- Houses a robot vacuum's right drive wheel and supports the outer end of its arm's pivot. It must come off to free the wheel.
- Datum: wheel axle at its upper stop; x forward, y up, z outward from the joint with the inner cover.
- Wheel: 65 mm, z 1.5 to 17.5. It drops 22 mm and moves back up to 1.6 mm.
- Inner cover's edge: a box from x -37.6 to 64.2, up to y 31.4, corners 6 mm, joined to an arch of radius 36.7 about (-0.9, -0.6). Screw bosses, 1.7 mm pilots, at (-41.5, 10) and (67.8, 14).
- Two 3 mm steel pins fixed in the inner cover, ending at z 4: pivot (53.4, -13), spring anchor (-31, 24.5). The arm's boss ends at z 1.4.
- Chassis: opening's collar at y -17.4; post with an upright 2.9 mm screw at x -44, z 9, top at y -11.5.
- Pivot load 40 N. Grit and hair.
- 60,000 a year, plus mirrored ones.

This is a deep, thin shell with accurate holes, so it is moulded in ABS.

The wheel's room is an arch, open below, with 1.6 mm walls. Its radius at the joint is 35.1 mm inside, and its centre lies 0.9 mm behind the axle, because the wheel moves back as it drops. That leaves over 1 mm round the tyre even where draft narrows the arch, and 2 mm beside it.

Ahead of the wheel a shallow box covers the arm. Its 2 mm side carries the pivot: 1.7 mm of it bears, beyond the hole's lead-in, and 40 N on a 3 mm pin is then about 8 MPa. The pivot's hole is round and locates the cover. The anchor's hole is a slot that only keeps it from turning, so two fixed pins can't bind, and the cover slips straight off.

Two lugs take screws into the inner cover. A foot 3 mm thick, with an open slot, goes under the chassis screw. The lower edge leans by 3° because the mould's halves shut on each other there.

The part in CadQuery (millimetres):

```python
"""Outer cover. x and y run from the wheel's axle, as in the brief, but the joint with the inner cover lies at z = 17.

OUTER_FOOT (across, forward) and FOOT_Z give the chassis screw's place from the robot's middle and the floor; MODULE_X is where z = 0 lies across the robot.
"""

import math
import cadquery as cq

THIN = 1.6
DRAFT, SLIGHT = 1, 0.7  # degrees: on walls; on ribs and in holes
SHUT_OFF = 3  # degrees: where the halves of a mould shut on each other
THIN_COVE = 0.8
SLOT_PLAY = 0.3  # each way, where a second pin goes into a slot
CLEAR = 3.2
SMALL_BOSS = 4.8
SMALL_CLEAR = 2.4


def polar(radius, angle, start=(0, 0)):
    return start[0] + radius * math.cos(math.radians(angle)), start[1] + radius * math.sin(math.radians(angle))


WHEEL_D = 65
MODULE_X = 86
PIVOT = (53.4, -13)
PIVOT_D = 3
ANCHOR = (-31, 24.5)
COVER_BACK, COVER_FRONT, COVER_FOOT, COVER_ROOF, COVER_R = -37.6, 64.2, -17.3, 31.4, 6
COVER_SPLIT = 17
COVER_OUT = 20.6
ARCH_OUT = 38.1
COVER_SIDE = 2
WHEEL_ARCH, WHEEL_ARCH_R = (-0.9, -0.6), 36.7
COVER_SCREWS = ((-41.5, 10), (67.8, 14))
OUTER_FOOT = (112, -44)
FOOT_Z = 21
FOOT_T = 3

joint = cq.Workplane("XY", origin=(0, 0, COVER_SPLIT))


def span(x0, x1, y0, y1):
    return joint.pushPoints([((x0 + x1) / 2, (y0 + y1) / 2)]).rect(x1 - x0, y1 - y0)


def belt(plane, first, second):
    """The outline drawn taut round two circles (centre, radius)."""
    (a, ra), (b, rb) = first, second
    angle = math.degrees(math.atan2(b[1] - a[1], b[0] - a[0]))
    lean = math.degrees(math.acos((ra - rb) / math.dist(a, b)))
    return (
        plane.moveTo(*polar(ra, angle + lean, a))
        .threePointArc(polar(ra, angle + 180, a), polar(ra, angle - lean, a))
        .lineTo(*polar(rb, angle - lean, b))
        .threePointArc(polar(rb, angle, b), polar(rb, angle + lean, b))
        .close()
    )


def cover_box(inset=0, open_by=0):
    back, front, roof = COVER_BACK + inset, COVER_FRONT - inset, COVER_ROOF - inset
    foot, r = COVER_FOOT - open_by, COVER_R - inset
    return (
        joint.moveTo(back, foot)
        .lineTo(front, foot)
        .lineTo(front, roof - r)
        .tangentArcPoint((front - r, roof), relative=False)
        .lineTo(back + r, roof)
        .tangentArcPoint((back, roof - r), relative=False)
        .close()
    )


def wheel_arch(inset=0, open_by=0):
    (x, y), r, foot = WHEEL_ARCH, WHEEL_ARCH_R - inset, COVER_FOOT - open_by
    return (
        joint.moveTo(x - r, foot)
        .lineTo(x + r, foot)
        .lineTo(x + r, y)
        .threePointArc((x, y + r), (x - r, y))
        .close()
    )


def foot(at, reach):
    """A slotted foot for an upright screw, from the joint out to reach."""
    (x, y), v = at, FOOT_Z - WHEEL_D / 2
    plate = span(y - 3.7, y + 7.3, v - 0.06, v + FOOT_T + 0.06).extrude(reach - COVER_SPLIT, taper=SLIGHT)
    below = cq.Workplane("XZ", origin=(0, v - 1, 0))
    slot = belt(below, ((y, x - MODULE_X), CLEAR / 2), ((y, x - MODULE_X + 12), CLEAR / 2 + 0.2))
    return plate.cut(slot.extrude(-(FOOT_T + 2)))


# A cover's open foot rises from the joint toward its side wall, since the mould shuts there
above_foot = span(2 * COVER_BACK, 2 * COVER_FRONT, COVER_FOOT, 2 * COVER_ROOF).extrude(
    ARCH_OUT - COVER_SPLIT, taper=SHUT_OFF
)

cover = (
    wheel_arch()
    .extrude(ARCH_OUT - COVER_SPLIT, taper=DRAFT)
    .faces(">Z")
    .edges()
    .fillet(0.8)
    .union(cover_box().extrude(COVER_OUT - COVER_SPLIT, taper=DRAFT))
    .intersect(above_foot)
)

for at, wall in zip(COVER_SCREWS, (COVER_BACK + 0.6, COVER_FRONT - 0.6)):
    cover = cover.union(belt(joint, (at, SMALL_BOSS / 2), ((wall, at[1]), SMALL_BOSS / 2 - 1.5)).extrude(2))
cover = cover.union(foot(OUTER_FOOT, OUTER_FOOT[0] - MODULE_X + 4))

arch_room = (
    wheel_arch(THIN, 5)
    .extrude(ARCH_OUT - THIN - COVER_SPLIT, taper=DRAFT)
    .faces(">Z")
    .edges()
    .fillet(THIN_COVE)
)
cover = cover.cut(arch_room).cut(cover_box(THIN, 5).extrude(COVER_OUT - COVER_SIDE - COVER_SPLIT))

# It slips off its pins, to free the wheel: the pivot locates it, and the spring's anchor only clocks it
hole_d, lead = PIVOT_D + 0.05, 0.3
at_pivot = cq.Workplane("XY", origin=(*PIVOT, COVER_OUT - COVER_SIDE))
cover = cover.cut(
    at_pivot.circle(hole_d / 2)
    .extrude(COVER_SIDE)
    .union(at_pivot.circle(hole_d / 2 + lead).extrude(lead, taper=45))
)

at_anchor = cq.Workplane("XY", origin=(*ANCHOR, COVER_OUT - COVER_SIDE))
angle = math.degrees(math.atan2(PIVOT[1] - ANCHOR[1], PIVOT[0] - ANCHOR[0]))
slot_l = hole_d + 2 * SLOT_PLAY
cover = cover.cut(
    at_anchor.slot2D(slot_l, hole_d, angle)
    .extrude(COVER_SIDE)
    .union(at_anchor.slot2D(slot_l + 2 * lead, hole_d + 2 * lead, angle).extrude(lead, taper=45))
)

cover = cover.cut(joint.pushPoints(COVER_SCREWS).circle(SMALL_CLEAR / 2).extrude(2))

result = cover
```
